Ground wafers ride on belts under a small hood, where they are rinsed from above and then blown dry. I need the bar that does both, 20 a year.

Use the track's middle and the belts' top as datum. Wafers are 150 mm across and 0.675 mm thick, and pass centred at about 260 mm/s. At one side stands an aluminium block with a level 8 mm hole, 10 mm deep. Its mouth is 88 mm from the middle and its axis 11 mm above the belts. Behind it a 5 mm passage brings deionised water, an estimated 2 l/min, and afterwards air.

The bar enters the hood through a slot 10 mm wide. The hood's far wall is 82.5 mm beyond the middle, its roof 20.5 mm above the belts.

The bar is held only in the block. All of the wafer's width has to be wetted, and nothing may touch it.

An 8 mm hole as the only hold gives a cantilevered tube, here 170 mm of stainless 304 rod ground to 7.95 mm. Ten millimetres are glued into the block. The free end stops 72 mm past the middle, 10.5 mm short of the hood's wall.

The 5 mm bore is gun-drilled from the block's end and stops 4 mm before the tip, so there is no plug to leak or come loose above a wafer.

Seven jets of 0.9 mm point straight down, 20 mm apart, from 60 mm on one side of the middle to 60 mm on the other. Whether the wafer's outer 15 mm get wet is to be tested. Blowing dry is missed as the track is wired: its belts run one way only, and a wafer wetted from end to end has left the bar before the air comes. Their motor must be wired to reverse, so that each wafer goes forward under water, then back and forward again under air. Whether that air dries the strips between the jets and the outer 15 mm is then to be tested too. The jets have 4.5 mm² together and the bore 19.6 mm², so the last gets nearly as much as the first. At 2 l/min the water leaves at 33,000 / 4.5 = 7 m/s.

The bar's underside is 11 - 4 - 0.7 = 6.3 mm above the wafer.

The model, in CadQuery:

```python
"""Spray bar. z runs along its axis from the end in the block; -y points down."""

import cadquery as cq

JET_D = 0.9

bar = cq.Workplane("XY").circle(7.95 / 2).extrude(170)
bore = cq.Workplane("XY").circle(5 / 2).extrude(166)
jets = (
    cq.Workplane("XZ")
    .pushPoints([(0, z) for z in range(38, 160, 20)])
    .circle(JET_D / 2)
    .extrude(4)
)

result = bar.cut(bore).cut(jets)
```
